Please close the underside of a drone's hollow rear arm. The same piece provides the arm's lower pivot and the foot under its motor.

Origin on the hinge axis, x along the beam, z = 0 at the underside of the closed beam.
- Arm: 9.6 mm wide, with a 19.2 mm round pod centred at (76.3, 2.0). Its underside steps up to z = 2.3 for x below 20.5. Its hollow there is 5.8 mm wide, ending in a round of 2.8 mm radius at the hinge; these are its sizes at z = 0, and it narrows upward by 0.6° a side. From x = 24.8 outward the arm's rim ends at z = 1.2 and rests on this piece, and the hollow widens to 7.2 mm by x = 32.5.
- Screw bosses in the arm: (14, 2.0), (46, 2.0) and (78.8, -2.3), with faces at z = 4.6, 2.3 and 1.2. The screws are 1.4 mm, with heads 2.7 mm wide and 1.2 mm high.
- Body: a 5.2 mm bore on the hinge axis, from z = 2.2 down to -0.8.
- Ground: z = -12.8.

Rotor thrust puts 10 N sideways on the pivot. One foot may briefly carry the whole drone, 1.8 N. 100,000 a year, dry use.

Cover, pivot and foot all point the same way, so one ABS injection moulding drawn vertically makes them together.

The plate is 1.2 mm thick and follows the arm's step. At the hinge a tongue goes between the arm's walls, and should have 0.05 mm a side. It is 5.6 mm wide with an end round of 2.7 mm radius, which leaves at least 0.06 mm a side. At 5.7 mm it would have only 0.03 mm at its underside and 0.01 mm at its top, because the arm's hollow narrows upward, and the scatter of two mouldings could jam it.

The pivot is a stub of 5.0 x 2.3 mm with a chamfered end, for 0.2 mm of play. Its 10 N shouldn't hang on the thin plate, so a 5.4 mm plug above it reaches up to z = 5 inside the arm's eye and passes the load there. The plug is cored to keep its walls even.

The foot stands under the motor. It tapers from 6.4 x 5.6 mm to 4.6 x 4.2 mm at the ground, and is hollow with walls of about 1.2 mm, so it cools evenly and doesn't sink.

Three posts meet the arm's bosses. Counterbores of 3.0 x 1.3 mm take the screw heads in and leave 1.0 mm under them.

The model, in build123d:

```python
"""Rear left cover."""

import math
from functools import cache
from build123d import *

WALL = 1.2
DRAFT = 1.0
CORE_DRAFT = 0.6
LEAD_IN = 0.4
CLEAR_D = 1.6
HEAD_ROOM_D = 3.0
HOLLOW_POST_D = 4.8
JAW_Z = 15  # height over the ground of the body's face under the rear arm
SHOULDER_Z = 35.2
SHELF_Z = SHOULDER_Z + WALL
FRONT_HINGE, FRONT_MOTOR = (23, -31.5), (89, -77.6)
REAR_HINGE, REAR_MOTOR = (23, 36), (87, 77.6)
SWEEP = 31.5  # of an open beam from square
FRONT_FOLD, REAR_FOLD = 118, 117
BEAM_W = 9.6
ROOT_BOTTOM = 2.3
END_PLAY = 0.1
FRONT_ARM_Z = SHELF_Z + END_PLAY - ROOT_BOTTOM
REAR_ARM_Z = JAW_Z + END_PLAY - ROOT_BOTTOM
ELBOW_X = 12
BOTTOM_RAMP = (20.5, 23.5)
EYE_R = 4.7
ROOT_WALL, ROOT_END, ROOT_RUNOUT = 1.9, 24.5, 8  # so far the arm's walls are thick and of full depth, with the cover between them
TONGUE_GAP, PLUG_TOP = 0.1, 5  # round the cover's tongue, against the arm's hollow at z = 0, which narrows upward; and the top of its plug in the eye
EYE_ROOM_R = EYE_R - ROOT_WALL
NOTCH_R, NOTCH_DEPTH, NOTCH_EDGE_R = 3.5, 0.42, 1.5
NOTCH_LEAD = 3.5  # degrees from each end of the arm's swing to its notch; the notches are in the arm's eye and leave no mark on the cover
NOTCH_X = EYE_R + NOTCH_R - NOTCH_DEPTH
STUB_D, STUB_L = 5, 2.3
POD_R = 9.6
POD_BOTTOM = -1.1
LEG_ANGLE = -24  # from the beam
LEG_TOP, LEG_TIP = (6, 13.2, 10), (9, 12.7, 6)  # inner radius, outer radius, width
FOOT_TOP, FOOT_TIP = (6.4, 5.6), (4.6, 4.2)
COVER_SCREWS_X, POD_SCREW = (14, 46), (5, 60)
ACROSS = Plane.XZ  # sketches in x and z, extruded toward -y
ALONG = Plane.YZ  # sketches in y and z, extruded toward +x
SIDES = (1, -1)


def both(half):
    """A closed outline from its +x half."""
    return [*half, *((-x, y) for x, y in reversed(half))]


def box(x0, x1, y0, y1):
    return [(x0, y0), (x1, y0), (x1, y1), (x0, y1)]


def octagon(x0, x1, y0, y1, corner):
    return [(x0 + corner, y0), (x1 - corner, y0), (x1, y0 + corner), (x1, y1 - corner), (x1 - corner, y1), (x0 + corner, y1), (x0, y1 - corner), (x0, y0 + corner)]


def turned(points, angle, to=(0, 0)):
    c, s = math.cos(math.radians(angle)), math.sin(math.radians(angle))
    return [(to[0] + c * x - s * y, to[1] + s * x + c * y) for x, y in points]


def inset(outline, by):
    """The outline with every side moved inward."""
    points = [Vector(*p) for p in outline]
    way = math.copysign(1, sum(a.cross(b).Z for a, b in zip(points, points[1:] + points[:1])))
    normals = [Vector(0, 0, way).cross(b - a).normalized() for a, b in zip(points, points[1:] + points[:1])]
    corners = [p + (m + n) * (by / (1 + m.dot(n))) for p, m, n in zip(points, normals[-1:] + normals[:-1], normals)]
    return [(p.X, p.Y) for p in corners]


def prism(outline, start, end, slope=DRAFT, on=Plane.XY):
    """An outline (corners or a sketch), true at start, extruded to end and narrowing by slope on the way."""
    with BuildPart() as part:
        with BuildSketch(on.offset(start)):
            if isinstance(outline, list):
                Polygon(*outline, align=None)
            else:
                add(outline)
        extrude(amount=end - start)
        if slope:
            pull = on.z_dir * math.copysign(1, end - start)
            draft([f for f in part.faces() if abs(f.normal_at().dot(pull)) < 0.5], Plane(on.offset(start).origin, z_dir=pull), slope)
    return part.part


def pin(at, root, tip, d, slope=CORE_DRAFT, on=Plane.XY):
    """A boss or a core pin: d at its tip, wider at its root by the draft."""
    length = abs(tip - root)
    place = Plane(on.from_local_coords((*at, root)), x_dir=on.x_dir, z_dir=on.z_dir * math.copysign(1, tip - root))
    with BuildPart(place) as part:
        if slope:
            Cone(d / 2 + length * math.tan(math.radians(slope)), d / 2, length, align=(Align.CENTER, Align.CENTER, Align.MIN))
        else:
            Cylinder(d / 2, length, align=(Align.CENTER, Align.CENTER, Align.MIN))
    return part.part


def bar(profile, start, end, on=ALONG):
    return prism(profile, start, end, 0, on)


def motor_place(front):
    """The motor's centre in the arm's own frame. A front left or rear right arm has its beam on the -y side of its hinge."""
    hinge, motor = (FRONT_HINGE, FRONT_MOTOR) if front else (REAR_HINGE, REAR_MOTOR)
    return turned([(motor[0] - hinge[0], -abs(motor[1] - hinge[1]))], SWEEP)[0]


def root_outline(front):
    """Corners of the root, from the tangent on the eye to the elbow: the side that leads in opening, then the other."""
    _, y = motor_place(front)
    sides = []
    for s in (-1, 1):
        elbow = (ELBOW_X, y + s * BEAM_W / 2)
        angle = math.atan2(elbow[1], elbow[0]) + s * math.acos(EYE_R / math.hypot(*elbow))
        sides.append([(EYE_R * math.cos(angle), EYE_R * math.sin(angle)), elbow])
    return sides


def leg_outline(front, size, depth=0):
    inner, outer, width = size
    return turned(inset(octagon(inner, outer, -width / 2, width / 2, 1.0), depth) if not depth else box(inner + depth, outer - depth, depth - width / 2, width / 2 - depth), LEG_ANGLE, motor_place(front))


def notch_angles(front):
    """Where the eye has the notches for the open and the folded arm."""
    opened = 180 + SWEEP
    return opened + NOTCH_LEAD, opened - (FRONT_FOLD if front else REAR_FOLD) - NOTCH_LEAD


def root_room(front, gap=0):
    """In plan, the hollow between the root's thick walls; with a gap, the cover's tongue."""
    _, y = motor_place(front)
    radius, half = EYE_ROOM_R - gap, BEAM_W / 2 - ROOT_WALL - gap
    with BuildSketch() as room:
        eye = turned([(0, radius - 0.05), (0, 0.05 - radius)], math.degrees(math.atan2(y, ELBOW_X)))
        Polygon(*eye, (ELBOW_X + 0.4, y - half), (ROOT_END + 0.5, y - half), (ROOT_END + 0.5, y + half), (ELBOW_X - 0.3, y + half), align=None)
        Circle(radius)
    return room.sketch


def arm_plan(front, depth=0):
    """The arm seen from above; with a depth, its inside."""
    x, y = motor_place(front)
    (a, b), (d, c) = root_outline(front)
    flare = [(x - 12.5, BEAM_W / 2), (x - 6.5, 7.2)]
    beam = [a, b, *((u, y - v) for u, v in flare), *((u, y + v) for u, v in reversed(flare)), c, d]
    with BuildSketch() as plan:
        if depth:
            side = [(ROOT_END, BEAM_W / 2 - ROOT_WALL), (ROOT_END + ROOT_RUNOUT, BEAM_W / 2 - depth), (x, BEAM_W / 2 - depth)]
            add(root_room(front))
            Polygon(*((u, y - v) for u, v in side), *((u, y + v) for u, v in reversed(side)), align=None)
        else:
            Polygon(*beam, align=None)
            Circle(EYE_R)
            for angle in notch_angles(front):
                with PolarLocations(NOTCH_X, 1, angle):
                    Circle(NOTCH_R, mode=Mode.SUBTRACT)
                ridden, idle = plan.vertices(Select.LAST).sort_by_distance(turned([(EYE_R, 0)], sum(notch_angles(front)) / 2)[0])
                fillet(ridden, NOTCH_EDGE_R)
                fillet(idle, 0.5)
        with Locations((x, y)):
            Circle(POD_R - depth)
        if front:
            Polygon(*leg_outline(front, (4, *LEG_TOP[1:]), depth), align=None)
    return plan.sketch


def under_arm(lift):
    """All that lies under the arm's stepped underside, lifted by so much."""
    x0, x1 = BOTTOM_RAMP
    lead = 0.4 * lift
    return bar([(-60, -70), (150, -70), (150, lift), (x1 + lead, lift), (x0 + lead, ROOT_BOTTOM + lift), (-60, ROOT_BOTTOM + lift)], -70, 70, ACROSS)


def under_rim(gap=0):
    """All that lies under the arm's rim, which is its underside at the root and lies on the cover beyond."""
    x0, x1 = BOTTOM_RAMP
    end = ROOT_END + gap
    return bar([(-60, -70), (150, -70), (150, WALL), (end + 0.3, WALL), (end, 0), (x1, 0), (x0, ROOT_BOTTOM), (-60, ROOT_BOTTOM)], -70, 70, ACROSS)


def cover_screws(front):
    """Place and underside of each screw of the arm's cover."""
    x, y = motor_place(front)
    return [((COVER_SCREWS_X[0], y), ROOT_BOTTOM), ((COVER_SCREWS_X[1], y), 0), (turned([(POD_SCREW[0], 0)], POD_SCREW[1], (x, y))[0], POD_BOTTOM)]


def leg_channel(reach=0):
    """The hollow of a front leg, open toward the body; with a reach, the slide that forms it."""
    x, y = motor_place(True)
    facing = Plane((x, y, 0), x_dir=(*turned([(0, 1)], LEG_ANGLE)[0], 0), z_dir=(*turned([(1, 0)], LEG_ANGLE)[0], 0))
    top, tip = POD_BOTTOM - 1.3, -FRONT_ARM_Z + WALL + 0.2
    outline = both([(LEG_TIP[2] / 2 - WALL, tip), (LEG_TOP[2] / 2 - WALL - 0.1, top)])
    with BuildPart() as channel:
        add(prism(outline, LEG_TOP[0] - 0.5, LEG_TIP[1] - WALL + 0.1, DRAFT, facing))
        if reach:
            add(bar(outline, LEG_TOP[0] - 0.5, -reach, facing))
    return channel.part


def foot_section(size, depth=0):
    x, y = motor_place(False)
    return octagon(x - size[0] / 2 + depth, x + size[0] / 2 - depth, y - size[1] / 2 + depth, y + size[1] / 2 - depth, 1 - 0.55 * depth)


def tapered(top, top_z, tip, tip_z):
    with BuildPart() as part:
        for outline, z in ((top, top_z), (tip, tip_z)):
            with BuildSketch(Plane.XY.offset(z)):
                Polygon(*outline, align=None)
        loft(ruled=True)
    return part.part


@cache
def cover_room(front):
    """The dish under the motor, and the hollow of a rear foot."""
    x, y = motor_place(front)
    with BuildPart() as room:
        add(pin((x, y), WALL + 1, POD_BOTTOM + WALL, 2 * (POD_R - WALL), 0))
        if front:
            add(prism(leg_outline(front, (4, *LEG_TOP[1:]), WALL), WALL + 1, POD_BOTTOM + WALL, 0))
        else:
            add(tapered(foot_section(FOOT_TOP, 1.1), POD_BOTTOM + WALL, foot_section(FOOT_TIP, 1.1), WALL - REAR_ARM_Z))
    return room.part


@cache
def arm_cover(front):
    x, y = motor_place(front)
    with BuildPart() as cover:
        add(prism(arm_plan(front), 0, WALL, 0) & under_rim(0.1))
        add(prism(root_room(front, TONGUE_GAP), 0, ROOT_BOTTOM + WALL + 1, 0) & under_arm(WALL))
        add(under_arm(0), mode=Mode.SUBTRACT)
        for s in SIDES:
            add(bar([(y + s * (BEAM_W / 2 - 0.5), 0), (y + s * BEAM_W / 2, 0.5), (y + s * BEAM_W / 2, 0)], ROOT_END, x - 12.5), mode=Mode.SUBTRACT)
        add(pin((x, y), 0, POD_BOTTOM, 2 * POD_R - 0.8, 15))
        if front:
            add(prism(leg_outline(front, LEG_TOP), 0, POD_BOTTOM, 0))
            add(tapered(leg_outline(front, LEG_TOP), POD_BOTTOM, leg_outline(front, LEG_TIP), -FRONT_ARM_Z))
            add(leg_channel(), mode=Mode.SUBTRACT)
        else:
            add(tapered(foot_section(FOOT_TOP), POD_BOTTOM, foot_section(FOOT_TIP), -REAR_ARM_Z))
        chamfer(cover.edges().group_by(Axis.Z)[0], 0.4)
        add(cover_room(front), mode=Mode.SUBTRACT)
        add(pin((0, 0), ROOT_BOTTOM, ROOT_BOTTOM - STUB_L, STUB_D, 0))
        chamfer(cover.edges().filter_by(GeomType.CIRCLE).filter_by(lambda e: abs(e.radius - STUB_D / 2) < 1e-6).sort_by(Axis.Z)[0], LEAD_IN)
        add(pin((0, 0), ROOT_BOTTOM + WALL, PLUG_TOP, 2 * (EYE_ROOM_R - TONGUE_GAP) - 0.02, 0))  # carries the stub's load into the eye; a little smaller than the tongue's round, as the eye narrows upward
        chamfer(cover.edges().group_by(Axis.Z)[-1], 0.3)
        add(pin((0, 0), PLUG_TOP, ROOT_BOTTOM - 0.6, STUB_D - 2.6, DRAFT), mode=Mode.SUBTRACT)
        for (at, z), d in zip(cover_screws(front), (BEAM_W - 2 * ROOT_WALL - 0.4, BEAM_W - 2 * WALL - 0.3, HOLLOW_POST_D)):
            add(pin(at, z + WALL / 2, z + 2.3, d, 0))
            add([pin(at, z, z + 1.3, HEAD_ROOM_D, 0), pin(at, z, z + 2.3, CLEAR_D, 0)], mode=Mode.SUBTRACT)
    return cover.part


part = arm_cover(False)
other_hand = True

with BuildPart() as piece:
    add(part)
    if other_hand:
        mirror(about=Plane.XZ, mode=Mode.REPLACE)

result = piece.part
```
